This gear passes a motor's torque to the wheel that rolls a robot's forearm. Measure forward from the rear face of the mating gears, which are 14 wide.
- Pinion: module 2, 20 teeth, axis 78 below. Wheel: 59 teeth, axis 117 above. Pressure angle 20°.
- It turns on two ball bearings 6004-2RS C3 (20 × 42 × 12) on a fixed Ø20 axle. The axle runs from a shoulder at 35 back to 1. Its rear end, from 3.8 to 1, is a Ø25 collar that keeps the bearings on.
- Another large gear turns 3 behind the rear face.
- Peak tooth force 1,050 N at each mesh, in both directions; up to 1,380 rpm.
- Gear, bearings and axle are pressed together on a bench.
- Greased room; backlash about 0.08 mm in each mesh.
- 1,200 a year.

The two centre distances fix 58 teeth, 120 mm over the tips. What remains is how to carry them.

Both tooth forces push the same way, so the axle takes 2,100 N at peak. The bearings sit in a hub of 56 mm diameter and 35 mm length, with a 7 mm rib between them. The rear one lies almost under the teeth and carries about 2.4 kN, the front one only 0.3 kN. Moving them apart like this keeps the gear from tilting.

The rear bearing is sunk 4 mm. The axle's end then stays inside the gear and clears the one turning 3 mm behind.

The outer rings turn under a load that stands still, so their seats are ground to 41.98 mm for a press fit. The C3 bearings have the play for it.

The gear is 42CrMo4, hobbed when quenched and tempered, then nitrided, which gives hard flanks without tooth grinding.

The part in build123d (millimetres):

```python
"""Roll idler."""

import math
from typing import NamedTuple
from build123d import *

CUT = Mode.SUBTRACT
PITCH = {3: 0.5, 4: 0.7, 5: 0.8, 6: 1, 8: 1.25, 10: 1.5, 12: 1.75, 14: 2, 16: 2, 20: 2.5}
TAP_DRILL = {3: 2.5, 4: 3.3, 5: 4.2, 6: 5, 8: 6.8, 10: 8.5, 12: 10.2, 14: 12, 16: 14, 20: 17.5}
CLEARANCE = {3: 3.4, 4: 4.5, 5: 5.5, 6: 6.6, 8: 9, 10: 11, 12: 13.5, 14: 15.5, 16: 17.5, 20: 22}
COUNTERBORE = {4: 8, 5: 10, 6: 11, 8: 15, 10: 18, 12: 20, 14: 24, 16: 26, 20: 34}
WASHERS = {10: (10.5, 20, 2), 12: (13, 24, 2.5), 16: (17, 30, 3)}  # ISO 7089: bore, outside, thickness
KEYS = {6: (6, 3.5, 2.8), 10: (8, 5, 3.3)}  # DIN 6885, by width: height, depth in the shaft, depth in the hub
STOCK = 2
LEAD_IN = 0.5
DRILL_POINT = math.tan(math.radians(31)) / 2  # of the diameter, on a 118 degree drill
PRESS = 0.02
BACKLASH = 0.02  # of the module, off each gear's teeth


def polar(r, angle):
    return r * math.cos(math.radians(angle)), r * math.sin(math.radians(angle))


def circle_of(count, diameter, start=None, centre=(0, 0)):
    start = 180 / count if start is None else start
    spots = [polar(diameter / 2, start + 360 * k / count) for k in range(count)]
    return tuple((centre[0] + u, centre[1] + v) for u, v in spots)


def sign(side):
    return 1 if side[0] == "+" else -1


def point(side, level, spot=(0, 0)):
    xyz = list(spot)
    xyz.insert("XYZ".index(side[1]), level)
    return Vector(*xyz)


def plane(side, level=0, spot=(0, 0)):
    return Plane(point(side, level, spot), (0, 1, 0) if side[1] == "X" else (1, 0, 0), point(side, sign(side)))


def place(side, level=0, spot=(0, 0), turn=0):
    return plane(side, level, spot).location * Rot(0, 0, turn)


class Holes(NamedTuple):
    """Holes that enter a side at a level: drilled through, blind, flat-bottomed, reamed, or tapped so deep."""
    side: str
    level: float
    spots: tuple
    d: float
    depth: float
    kind: str = "drill"
    thread: float = 0


class Seat(NamedTuple):
    """A round recess, open toward its side, with its floor at a level; cored: the hole that is cast in it."""
    side: str
    level: float
    spot: tuple
    d: float
    height: float
    cored: float = 0
    fit: bool = True


class Flat(NamedTuple):
    """A face that is milled down to a level inside an outline."""
    side: str
    level: float
    outline: list
    height: float = STOCK


class LeadIn(NamedTuple):
    """The chamfer at the far mouth of a seat that is bored through from the other side."""
    side: str
    level: float
    spot: tuple
    d: float


class Bolts(NamedTuple):
    """Socket cap screws, heads toward a side, that clamp grip onto the face at a level; on aluminium the heavy ones have washers."""
    side: str
    level: float
    spots: tuple
    size: int
    length: int
    grip: float
    washer: bool = False

    @property
    def under_head(self):
        return self.level + sign(self.side) * self.grip

    @property
    def washer_t(self):
        return WASHERS[self.size][2] if self.washer else 0

    def clear(self, sink=0):
        d = WASHERS[self.size][1] + 2 if self.washer else COUNTERBORE[self.size]
        counterbores = [Holes(self.side, self.under_head + sign(self.side) * sink, self.spots, d, sink, "flat")]
        return counterbores * bool(sink) + [Holes(self.side, self.under_head, self.spots, CLEARANCE[self.size], self.grip + STOCK + 1)]

    def tapped(self, through=0):
        pitch = PITCH[self.size]
        thread = through + 2 * pitch if through else math.ceil(self.length - self.grip - self.washer_t + 1.5 * pitch)
        return [Holes(self.side, self.level, self.spots, self.size, math.ceil(thread + 2 * pitch), "tap", thread)]

    def seats(self, frame):
        return [frame * place(self.side, self.under_head, spot) for spot in self.spots]

    def places(self, frame):
        return [seat * Pos(0, 0, self.washer_t) for seat in self.seats(frame)]


class Turned(NamedTuple):
    """A round piece along z from 0: its steps outside and inside, each (diameter, the z at which it ends), and the bores that stay as drilled."""
    outside: tuple
    inside: tuple = ()
    drilled: tuple = ()

    @property
    def length(self):
        return self.outside[-1][1]


class Gear(NamedTuple):
    module: float
    teeth: int
    start: float
    width: float

    @property
    def pitch_r(self):
        return self.module * self.teeth / 2

    @property
    def tip_d(self):
        return self.module * (self.teeth + 2)

    @property
    def root_d(self):
        return self.module * (self.teeth - 2.5)

    @property
    def backlash(self):
        return BACKLASH * self.module


class Motor(NamedTuple):
    """AC servo motor: flange face at z = 0, shaft toward +z, sockets toward +x."""
    flange: float
    flange_t: float
    width: float
    frame: float
    brake: float
    cap_d: float
    cap: float
    pilot: float
    bolt_circle: float
    screw: int
    shaft_d: float
    shaft: float
    key: int
    end_screw: int
    plug: float
    kg: float


class Reducer(NamedTuple):
    """Two-stage cycloidal reducer: output face at z = 0, spur stage toward +z."""
    ratio: float
    length: float
    body_d: float
    flange_d: float
    flange: tuple
    case_bolts: Bolts
    carrier_d: float
    output_bolts: Bolts
    input_d: float
    pins: int
    kg: float
    pilot: tuple = ()
    dowels: tuple = ()


DECK_Z = 57
POWER_PLUG = 36
ARM_PLUG = 40
S_MOTOR = Motor(184, 18, 180, 140, 40, 116, 66, 114.3, 215, 12, 35, 79, 10, 12, ARM_PLUG, 25)
WRIST_MOTOR = Motor(130, 12, 126, 125, 60, 100, 65, 110, 145, 8, 22, 58, 6, 6, POWER_PLUG, 9.5)
MOTOR_COLLAR = 8
PILLARS = [a + b for a in (60, 180, 300) for b in (-17, 17)]


def through_pillars(r, size, length, grip):
    return Bolts("+Z", 0, tuple(polar(r, a) for a in PILLARS), size, length, grip)


S_REDUCER = Reducer(30, 135, 480, 560, (86, 135), Bolts("-Z", 135, circle_of(12, 524, 6), 12, 40, 19), 400, Bolts("-Z", 0, circle_of(12, 350), 16, 45, 21), 120, 48, 135)
R_REDUCER = Reducer(36.75, 90, 246, 293, (54, 82), Bolts("-Z", 82, circle_of(12, 268), 10, 40, 18), 204, through_pillars(78, 16, 100, 72), 55, 32, 33)  # 1,470 N m rated, 7,000 N m of tilt
TABLE_Z = DECK_Z + S_REDUCER.length
CENTRE_GEAR, S_PINION = Gear(3, 140, 0, 25), Gear(3, 26, 0, 27)
S_GEAR_Z, S_CAVITY_TOP = TABLE_Z + 11, TABLE_Z + 39
S_MOTOR_Z = 420
S_PINION_BEARING_Z = S_CAVITY_TOP + 5
PLATE_REAR = -215
PLATE_FRONT = -255
MIDDLE_PAD = -160
PINION, WHEEL, SIDE_IDLER, R_WHEEL, R_IDLER = (Gear(2, teeth, 0, 14) for teeth in (20, 39, 84, 59, 58))
T_PLANE, B_PLANE, R_PLANE = -266, -283, -300  # the wheels' rear faces
IDLER_HUB = T_PLANE - B_PLANE + WHEEL.width
IDLER_RECESS = 4
PLATE_BEARING_X = PLATE_FRONT + 14
CHEEK_GEAR = Gear(2, 44, 0, 14)
T_SHAFT_D = 20
B_SHAFT_D = 38
BEARINGS = {"6004": (20, 42, 12), "6007": (35, 62, 14), "6008": (40, 68, 15), "6010": (50, 80, 16), "6011": (55, 90, 18), "6014": (70, 110, 20), "6201": (12, 32, 10),
            "6302": (15, 42, 13), "6804": (20, 32, 7), "6824": (120, 150, 16), "6907": (35, 55, 10), "6911": (55, 80, 13), "16014": (70, 110, 13), "22209": (45, 85, 23)}


def belt(circles):
    """The outline that runs counter-clockwise round circles (u, v, r); it passes one with a negative r on the other hand."""
    spans = []
    for (u, v, r), (u2, v2, r2) in zip(circles, circles[1:] + circles[:1]):
        normal = math.degrees(math.atan2(v2 - v, u2 - u) - math.acos((r - r2) / math.hypot(u2 - u, v2 - v)))
        spans.append(normal)
    edges = []
    for k, (u, v, r) in enumerate(circles):
        u2, v2, r2 = circles[(k + 1) % len(circles)]
        come, go = spans[k - 1], spans[k]
        sweep = (go - come) % 360 if r > 0 else -((come - go) % 360)
        on = [Vector(u, v) + Vector(*polar(r, a)) for a in (come, come + sweep / 2, go)]
        if r:
            edges.append(Edge.make_three_point_arc(*on))
        edges.append(Edge.make_line(on[2], Vector(u2, v2) + Vector(*polar(r2, go))))
    return Wire(edges)


def rounded(corners):
    """The circles that round a counter-clockwise polygon's corners (u, v) or (u, v, radius)."""
    circles = []
    for before, (u, v, *radius), after in zip(corners[-1:] + corners[:-1], corners, corners[1:] + corners[:1]):
        here, r = Vector(u, v), sum(radius)
        a, b = (Vector(*before[:2]) - here).normalized(), (Vector(*after[:2]) - here).normalized()
        centre = here + (a + b) * (r / abs(a.cross(b).Z)) if r else here
        circles.append((centre.X, centre.Y, math.copysign(r, b.cross(a).Z)))
    return circles


def oblong(u0, u1, v0, v1, r=0):
    return rounded([(u0, v0, r), (u1, v0, r), (u1, v1, r), (u0, v1, r)])


def prism(side, level, circles, height, draft=0, edge=0):
    """An outline drawn at a level and extruded toward a side, with draft and a rounded far edge."""
    if side in ("-X", "+Y", "-Z"):
        circles = [(u, -v, r) for u, v, r in circles[::-1]]
    with BuildPart() as pad:
        with BuildSketch(plane(side, level)):
            if len(circles) == 1:
                with Locations(circles[0][:2]):
                    Circle(circles[0][2])
            else:
                add(Face(belt(circles)))
        extrude(amount=height, taper=draft)
        if edge:
            fillet(pad.faces().sort_by(Axis(plane(side).origin, plane(side).z_dir))[-1].edges(), edge)
    return pad.part


def rod(side, a, b, d, spot=(0, 0)):
    return Solid.make_cylinder(d / 2, abs(b - a), plane("+" + side[-1], min(a, b), spot))


def spun(profile, side="+Z", spot=(0, 0)):
    """A counter-clockwise profile (r, level) or (r, level, radius) revolved about an axis."""
    with BuildPart() as body:
        with BuildSketch(Plane.XZ):
            add(Face(belt(rounded(list(profile)))))
        revolve(axis=Axis.Z)
    return body.part.moved(place("+" + side[-1], 0, spot))


def contour(piece, *sharp):
    """The counter-clockwise profile (r, z) of a turned piece, with a chamfer on each outer corner but those of the sharp diameters."""
    def stairs(steps):
        starts = [0] + [z for _, z in steps]
        return [(d / 2, at) for (d, z), start in zip(steps, starts) for at in (start, z)]

    corners = stairs(piece.outside) + stairs(piece.inside or ((0, piece.length),))[::-1]
    corners = [c for c, after in zip(corners, corners[1:] + corners[:1]) if c != after]
    profile = []
    for before, here, after in zip(corners[-1:] + corners[:-1], corners, corners[1:] + corners[:1]):
        a, b = Vector(*before) - Vector(*here), Vector(*after) - Vector(*here)
        if 2 * here[0] not in (0, *sharp, *piece.drilled) and b.cross(a).Z > 0 and min(a.length, b.length) > 2 * LEAD_IN:
            profile += [tuple(Vector(*here) + way.normalized() * LEAD_IN)[:2] for way in (a, b)]
        else:
            profile.append(here)
    return profile


def machine(features):
    """Cuts faces, seats and holes out of the piece that is being built."""
    holes = []
    for f in features:
        way = sign(f.side)
        if isinstance(f, Flat):
            add(prism(f.side, f.level, f.outline, f.height + 1), mode=CUT)
        elif isinstance(f, LeadIn):
            steps = [(0, f.level - way * LEAD_IN), (f.d / 2, f.level - way * LEAD_IN), (f.d / 2 + LEAD_IN, f.level), (0, f.level)]
            add(spun(steps[::way], f.side, f.spot), mode=CUT)
        elif isinstance(f, Seat):
            mouth, r = f.level + way * f.height, f.d / 2
            steps = [(0, f.level), (r, f.level), (r, mouth - way * LEAD_IN), (r + LEAD_IN, mouth), (0, mouth)]
            add(spun(steps[::way], f.side, f.spot) if f.fit else rod(f.side, f.level, mouth, f.d, f.spot), mode=CUT)
        else:
            steps = [(f.d, f.thread), (TAP_DRILL[f.d], f.depth)] if f.kind == "tap" else [(f.d, f.depth)]
            profile = [(0, 0), (0, -f.depth - DRILL_POINT * f.d * (f.kind == "blind"))]
            for (d, bottom), top in zip(steps[::-1], [z for _, z in steps[-2::-1]] + [0]):
                profile += [(d / 2, -bottom), (d / 2, -top)]
            hole = spun(profile)
            holes += [hole.moved(place(f.side, f.level, spot)) for spot in f.spots]
    if holes:
        add(holes, mode=CUT)


def keyway(bore, width, start, end):
    """The slot for a parallel key in a hub on the z axis, toward +x."""
    return prism("+Z", start, oblong(0, bore / 2 + KEYS[width][2], -width / 2, width / 2), end - start)


def teeth(gear):
    """A gear's rim with 20 degree involute teeth, the first on +x."""
    m, z, r = gear.module, gear.teeth, gear.pitch_r
    base, root, tip = r * math.cos(math.radians(20)), r - 1.25 * m, r + m
    foot = max(root + 0.25 * m, base)

    def half(radius):
        involute = [math.tan(a) - a for a in (math.radians(20), math.acos(base / radius))]
        return math.degrees((math.pi * m / 2 - gear.backlash) / (2 * r) + involute[0] - involute[1])

    edges, radii = [], (foot, (foot + tip) / 2, tip)
    for k in range(z):
        here, after = 360 * k / z, 360 * (k + 1) / z
        rise, fall = [polar(q, here - half(q)) for q in radii], [polar(q, here + half(q)) for q in radii[::-1]]
        edges += [Edge.make_three_point_arc(*rise), Edge.make_line(rise[-1], fall[0]), Edge.make_three_point_arc(*fall)]
        ease = half(foot) + math.degrees(0.15 * m / root)
        floor = [fall[-1], polar(root, here + ease), polar(root, after - ease), polar(foot, after - half(foot))]
        edges += [Edge.make_line(a, b) for a, b in zip(floor, floor[1:])]
    rim = Face(Wire(edges), [Wire.make_circle(root - 3)])
    return Solid.extrude(rim, (0, 0, gear.width)).moved(Pos(0, 0, gear.start))


def seat_d(bearing):
    return BEARINGS[bearing][0] + PRESS / 2


def sliding_d(bearing):
    """For an inner ring that no anvil can reach."""
    return BEARINGS[bearing][0] - PRESS


def geared(piece, gear, key=None, holes=()):
    """A turned hub and web with its keyway (bore, width, from, to), its holes and its toothed rim."""
    web = tuple((gear.root_d - 2 if d == gear.tip_d else d, z) for d, z in piece.outside)
    with BuildPart() as wheel:
        add(spun(contour(piece._replace(outside=web))))
        if key:
            add(keyway(*key), mode=CUT)
        machine(holes)
        add(teeth(gear))
    return wheel.part


def lightened(gear, d, circle):
    return [Holes("+Z", gear.start + gear.width, circle_of(6, circle), d, gear.width + 2, "flat")]


def pinion(gear, start, motor, shank, nose):
    """A pinion on a socket for the motor's keyed shaft, held by a screw in the shaft's end; shank and nose: its steps before and after the teeth."""
    socket, end, screw = motor.shaft - MOTOR_COLLAR, start + gear.width, motor.end_screw
    length = max(end + nose[-1][1], socket + 2 * screw + 4)
    outside = (*((d, start - back) for d, back in shank), (gear.tip_d, end), *((d, end + on) for d, on in nose[:-1]), (nose[-1][0], length))
    inside = ((motor.shaft_d + PRESS, socket), (CLEARANCE[screw], socket + screw + 2), (COUNTERBORE[screw], length))
    return Turned(outside, inside, (CLEARANCE[screw], COUNTERBORE[screw])), gear._replace(start=start), (motor.shaft_d, motor.key, 0, socket - 7)


def wrist_pinion(pad, face, nose=((26, 1.5),)):
    return pinion(PINION, pad - MOTOR_COLLAR - face, WRIST_MOTOR, [(34, 0)], nose)


def idler_blank(gear, recess=0):
    """Round two bearings with a rib between them."""
    _, outside, width = BEARINGS["6004"]
    length = recess + IDLER_HUB
    return Turned(((gear.tip_d, gear.width), (56, length)), ((outside - PRESS, recess + width), (36, length - width), (outside - PRESS, length))), gear


S_MOUTH = S_MOTOR_Z - MOTOR_COLLAR
S_PINION_START = S_MOUTH - S_GEAR_Z - CENTRE_GEAR.width - 1
S_COLLAR = S_PINION_BEARING_Z - S_MOUTH + S_PINION_START
T_HUB, B_HUB = PLATE_BEARING_X - T_PLANE, 38
GEARS = {  # blank, teeth, keyway, holes
    "Swivel pinion": pinion(S_PINION, S_PINION_START, S_MOTOR, [(54, S_COLLAR + 26), (seat_d("6011"), S_COLLAR), (62, 0)], [(55, 1.5)]),
    "Roll pinion": wrist_pinion(MIDDLE_PAD, R_PLANE, [(25, 2.5), (BEARINGS["6004"][0] - PRESS, 14.5)]),
    "Bend pinion": wrist_pinion(PLATE_REAR, B_PLANE),
    "Twist pinion": wrist_pinion(PLATE_REAR, T_PLANE),
    "Roll idler": idler_blank(R_IDLER, IDLER_RECESS),
    "Side idler": (*idler_blank(SIDE_IDLER), None, lightened(SIDE_IDLER, 32, 108)),
    "Twist wheel": (Turned(((seat_d("6007"), 14), (44, T_HUB), (WHEEL.tip_d, T_HUB + 14), (41, T_HUB + 17), (sliding_d("6907"), T_HUB + 27)), ((T_SHAFT_D + 2 * PRESS, T_HUB + 27),)),
                    WHEEL._replace(start=T_HUB), (T_SHAFT_D, 6, 0, T_HUB + 27)),
    "Bend wheel": (Turned(((WHEEL.tip_d, 14), (62, 17), (sliding_d("6911"), 30), (52, B_HUB)), ((BEARINGS["6907"][1] - PRESS, 10), (48, 12), (B_SHAFT_D + PRESS, B_HUB))),
                   WHEEL, (B_SHAFT_D, 6, 12, B_HUB)),
    "Roll wheel": (Turned(((R_WHEEL.tip_d, 14), (96, 24), (80, 30), (seat_d("6014"), 50)), ((BEARINGS["6911"][1] - PRESS, 13), (71, 15), (R_REDUCER.input_d + PRESS, 50))),
                   R_WHEEL, (R_REDUCER.input_d, 10, 15, 50)),
    "Cheek gear": (Turned(((CHEEK_GEAR.tip_d, CHEEK_GEAR.width),), ((T_SHAFT_D, CHEEK_GEAR.width),)), CHEEK_GEAR, (T_SHAFT_D, 6, 0, CHEEK_GEAR.width)),
    "Idler": (Turned(((CHEEK_GEAR.tip_d, CHEEK_GEAR.width),), ((27, 4), (BEARINGS["6201"][1] - PRESS, CHEEK_GEAR.width))), CHEEK_GEAR),
}

result = geared(*GEARS['Roll idler'])
```
